Each landing leg of a 134 kg drone has two upright side plates, 2.5 mm thick, with 51 mm between their inner faces. This part joins them along the leg's outer side and keeps them from racking when a skid drags: allow 190 N fore and aft at each leg. The plates are ladders 521 mm long on this side, and their rungs, where there is metal to join to, lie 10, 88.5, 176.5, 264.5, 351.5, 421.5 and 490 mm from the top. Nothing may stand out beyond the side plates.

In one leg a 36 x 34 mm compass is bonded to the inner side, at the rung 264.5 mm down. Make 240 a year, light, for wet ground.

Racking is a shear load, and a flat truss carries that with little metal. The part is laser-cut from 2.5 mm 7075-T6 and stays flat, 521 mm long.

Ten triangles, turned alternately at a pitch of 40 mm, leave a zigzag of diagonals 4.9 mm wide. With 190 N of drag a diagonal carries 190 / 0.79 = 240 N, or about 19 MPa over 12.3 mm². It would buckle only at some 1.5 kN. The long edges keep 4.5 mm beside the triangles, and both ends stay solid.

A tab 7 mm long stands out on each side at every rung and goes through the side plate. The tabs carry the shear, so the joint doesn't rest on adhesive alone. They measure 55.6 mm over their ends, 0.2 mm short of each plate's outer face, so nothing protrudes. The corners of the triangles have 3 and 5 mm radii.

The part in CadQuery (millimetres):

```python
"""Leg face."""

import cadquery as cq

GEAR_T = 2.5
LEG_L = 521
LEG_W = 56
LEG_TABS = (10, 88.5, 176.5, 264.5, 351.5, 421.5, 490)
LEG_TAB_L = 7

half = LEG_W / 2 - GEAR_T
face = (
    cq.Workplane("XY", origin=(0, 0, -GEAR_T))
    .box(LEG_L, 2 * half, GEAR_T, centered=(False, True, False))
    .pushPoints([(s, 0) for s in LEG_TABS])
    .box(LEG_TAB_L, LEG_W - 0.4, GEAR_T, centered=(True, True, False))
)

window = (
    cq.Workplane("XY")
    .polyline([(-33, 21), (33, 21), (0, -22)])
    .close()
    .extrude(-GEAR_T)
    .edges("|Z").edges("<Y").fillet(5)
    .edges("|Z").edges(">Y").fillet(3)
)
windows = (window, window.mirror("XZ"))
for k in range(10):
    middle = 62 + 40 * k
    face = face.cut(windows[k % 2].translate((middle, 0, 0)))

result = face
```
